A drone's two folding blades are held between a lower yoke and an upper cover. This is the cover.
- It lies on the yoke's middle block, 36 long and 28 wide, and is held by four M3 screws on a 22 mm circle, at 45° to the blade line.
- Blade pivots: 29 mm either side of the centre. An M5 screw at each clamps a steel bush, 8 mm in diameter, between cover and yoke.
- Each blade, 36 g with its centre of mass about 127 mm out, pulls with 1.8 kN at 6,000 rpm. The cover takes half.
- A 16 mm disc spring presses up round each bush with 140 N.
- Rain and grit; 160 a year.

Both faces are flat and all holes go straight through, so it can be milled from sheet. I take 7075-T6, 3 thick. It must not be cut by laser: that leaves a melted edge with fine cracks in this alloy, and fatigue would start from them. The cover is anodised after milling, as bare 7075 pits in rain where it touches the steel screws, bushes and springs.

Half of a blade's pull is 0.9 kN at each pivot. Beside the 5.5 hole the plate is 24 wide, so (24 - 5.5) x 3 = 55 mm² carries it at 16 MPa. Beyond the hole 8.25 mm remain to the end; two shear planes make 50 mm² and 18 MPa. That leaves a wide margin for fatigue, which matters more here than the single pull.

The outline is 30 wide over the middle block and tapers toward rounded ends, 80 apart. So it covers both springs fully without spare metal at the tips, where mass costs balance. The M3 holes are 3.4, and there is a 10 mm hole in the centre.

The model, in FreeCAD:

```python
"""Hub plate."""

import math
import FreeCAD as App
import Part
from FreeCAD import Vector

CORNERS = [(-1, -1), (-1, 1), (1, 1), (1, -1)]  # signs of x and y for the four M3 screws
CLEAR = {3: 3.4, 4: 4.5, 5: 5.5}  # ISO 273 medium
PILOT_D = 10
PIVOT_X = 29
HUB_W, HUB_END_R = 30, 11
HUB_CIRCLE = 22  # 4 x M3
HUB_SCREWS = [(x * HUB_CIRCLE / 2 / math.sqrt(2), y * HUB_CIRCLE / 2 / math.sqrt(2)) for x, y in CORNERS]
HUB_PLATE_T = 3
BLADE_NECK_W = 22


def both_sides(half):
    """An outline from its +x half."""
    return [*half, *[(-x, y) for x, y in reversed(half)]]


def drill_through(holes):
    """Cutters for {diameter: places} through a plate."""
    return [Part.makeCylinder(d / 2, 40, Vector(x, y, -20)) for d, places in holes.items() for x, y in places]


STOP_X = PIVOT_X - BLADE_NECK_W / 2  # end of the yoke's middle block, which stops a folded blade; the cover's taper starts here


def hub_outline():
    points = both_sides([(STOP_X, -HUB_W / 2), (PIVOT_X + HUB_END_R, -HUB_END_R + 2), (PIVOT_X + HUB_END_R, HUB_END_R - 2), (STOP_X, HUB_W / 2)])
    return Part.Face(Part.makePolygon([Vector(x, y, 0) for x, y in points + points[:1]]))


PIVOTS = [(PIVOT_X, 0), (-PIVOT_X, 0)]

plate = hub_outline().extrude(Vector(0, 0, HUB_PLATE_T))
upright = [e for e in plate.Edges if e.BoundBox.ZLength > HUB_PLATE_T / 2]
plate = plate.makeFillet(HUB_END_R - 1, upright)
plate = plate.cut(drill_through({PILOT_D: [(0, 0)], CLEAR[3]: HUB_SCREWS, CLEAR[5]: PIVOTS}))

result = plate
Part.show(result)
```
